A grower lifts this container off an outdoor robot, battery and all, without tools. Origin: centre of the battery, at the container's underside; y points back.

- Battery: 181 × 77 × 167 mm, 6 kg, loaded from above. Jolts reach 3 g.
- The lid rises 22 mm above the container's rim. It has four M4 screws at x = ±91, y = ±55, and a foam pad under its ceiling presses on the battery's top.
- The container stands on a 2 mm plate with two keyholes (15 mm entry, 8.6 mm slot). It locks at x = ±50, y = -50 after sliding 12 mm forward. An M6 knob comes up through the plate at (0, 50).
- A breaker (44 × 44 mm body, 32 mm deep with its studs) and a socket fit 22.5 mm holes in opposite side walls, at y = 72, z = 118.
- Charging gas: at least 134 mm² of air inlet, low down and sheltered from rain.
- 60 a year.

Feet, ribs, a bulge and seats in one piece would need a costly mould with slides. For 60 a year I print it in PA12 powder, open side up, with 3 mm walls.

The body is 196 × 124 × 155 mm, and the battery's top stands up into the lid. The breaker doesn't fit beside the battery in that depth, so a pod 38 mm deep bulges from the back wall and takes both panel fittings. Three slots in the pod's floor give 270 mm² of air inlet, facing down and away from rain.

A curb 13 mm above the floor holds the battery's foot with 0.8 mm of play on each side. Alone it wouldn't stop the battery from tipping, which starts at 77 / 167 = 0.46 g, so the lid's pad holds the top down. The curb's mouth is funnelled and ribs lead in from the walls, because 6 kg is hard to aim down a deep box.

Two headed feet underneath fit the keyholes. Their necks are 2.3 mm long for the 2 mm plate. A boss with a threaded insert takes the knob, and four more inserts hold the lid's screws.

The model, in CadQuery:

```python
"""Battery box."""

import cadquery as cq

PLATE_T = 2
BOX_W = 196
BOX_D = 124
BOX_H = 155
BOX_R = 6
SKIN = 3
POD_D = 38
POD_Z = 42
POD_H = 106
PANEL_Y = 72
PANEL_Z = 118
PANEL_HOLE = 22.5
VENT = (30, 3)
VENT_X = (-40, 0, 40)
BATTERY = (181, 77, 167)
BATTERY_PLAY = 1.6
CURB_H = 16
CURB_LEAD = 3.5
LID_SCREWS, BOSS_D, INSERT_D, INSERT_L = (182, 110), 11, 5, 6
BOX_FEET = [(-50, -50), (50, -50)]
FOOT_NECK = 8
FOOT_HEAD = 14
FOOT_PLAY = 0.3
KNOB_Y, KNOB_BOSS, KNOB_INSERT_D, KNOB_INSERT_L = 50, 14, 7, 10


def block(size, at=(0, 0, 0), r=0):
    """A block that stands on the point at, with round upright edges."""
    body = cq.Workplane("XY").box(*size, centered=(True, True, False))
    if r:
        body = body.edges("|Z").fillet(r)
    return body.translate(at)


pocket = (BATTERY[0] + BATTERY_PLAY, BATTERY[1] + BATTERY_PLAY)
curb, wall, neck = pocket[1] / 2 + CURB_LEAD, BOX_D / 2 - SKIN, PLATE_T + FOOT_PLAY

box = (
    block((BOX_W, BOX_D, BOX_H), r=BOX_R)
    .union(block((BOX_W, 2 * POD_D, POD_H), (0, BOX_D / 2, POD_Z), BOX_R))
    .cut(block((BOX_W - 2 * SKIN, BOX_D - 2 * SKIN, BOX_H), (0, 0, SKIN), BOX_R - SKIN))
    .cut(block((BOX_W - 2 * SKIN, 2 * POD_D - 2 * SKIN, POD_H - 2 * SKIN), (0, BOX_D / 2, POD_Z + SKIN), BOX_R - SKIN))
)

# a curb with a funnel mouth takes the battery
funnel = (
    cq.Workplane("XY", origin=(0, 0, CURB_H - CURB_LEAD))
    .rect(*pocket)
    .workplane(offset=CURB_LEAD)
    .rect(pocket[0] + 2 * CURB_LEAD, pocket[1] + 2 * CURB_LEAD)
    .loft(ruled=True)
)
box = (
    box.union(block((BOX_W - 2 * SKIN, 2 * curb + 1, CURB_H)))
    .cut(block((*pocket, CURB_H), (0, 0, SKIN)))
    .cut(funnel)
)

# ribs lead it down to the curb
for x, _ in BOX_FEET:
    rib = (
        cq.Workplane("YZ", origin=(x, 0, 0))
        .polyline([(curb, SKIN), (wall, SKIN), (wall, CURB_H + wall - curb), (curb, CURB_H)])
        .close()
        .extrude(SKIN / 2, both=True)
    )
    box = box.union(rib).union(rib.mirror("XZ"))

# half a section, as (radius, z)
foot = (
    cq.Workplane("XZ")
    .polyline([
        (0, 0),
        (FOOT_NECK / 2, 0),
        (FOOT_NECK / 2, -neck),
        (FOOT_HEAD / 2 - 1, -neck),
        (FOOT_HEAD / 2, -neck - 0.6),
        (FOOT_HEAD / 2, -neck - 2),
        (FOOT_HEAD / 2 - 1.5, -neck - 3.5),
        (0, -neck - 3.5),
    ])
    .close()
    .revolve(360, (0, 0, 0), (0, 1, 0))
)
for x, y in BOX_FEET:
    box = box.union(foot.translate((x, y, 0)))

knob = cq.Workplane("XY", origin=(0, KNOB_Y, 0))
box = box.union(knob.circle(KNOB_BOSS / 2).extrude(CURB_H))
box = box.cut(knob.circle(KNOB_INSERT_D / 2).extrude(KNOB_INSERT_L + 3))

# air comes in through the pod's floor
for x in VENT_X:
    box = box.cut(block((*VENT, SKIN), (x, (BOX_D + POD_D) / 2, POD_Z)))

lid_screws = cq.Workplane("XY").rarray(*LID_SCREWS, 2, 2).vals()
for screw in lid_screws:
    x, y, _ = screw.toTuple()[0] if isinstance(screw, cq.Location) else screw.toTuple()
    box = box.union(block((BOSS_D + 1, BOSS_D + 1, 14), (x, y, BOX_H - 14), 4))
box = box.cut(
    cq.Workplane("XY", origin=(0, 0, BOX_H - INSERT_L - 3))
    .rarray(*LID_SCREWS, 2, 2)
    .circle(INSERT_D / 2)
    .extrude(INSERT_L + 3)
)

box = box.cut(
    cq.Workplane("YZ", origin=(0, PANEL_Y, PANEL_Z))
    .circle(PANEL_HOLE / 2)
    .extrude(BOX_W / 2 + 1, both=True)
)

result = box
```
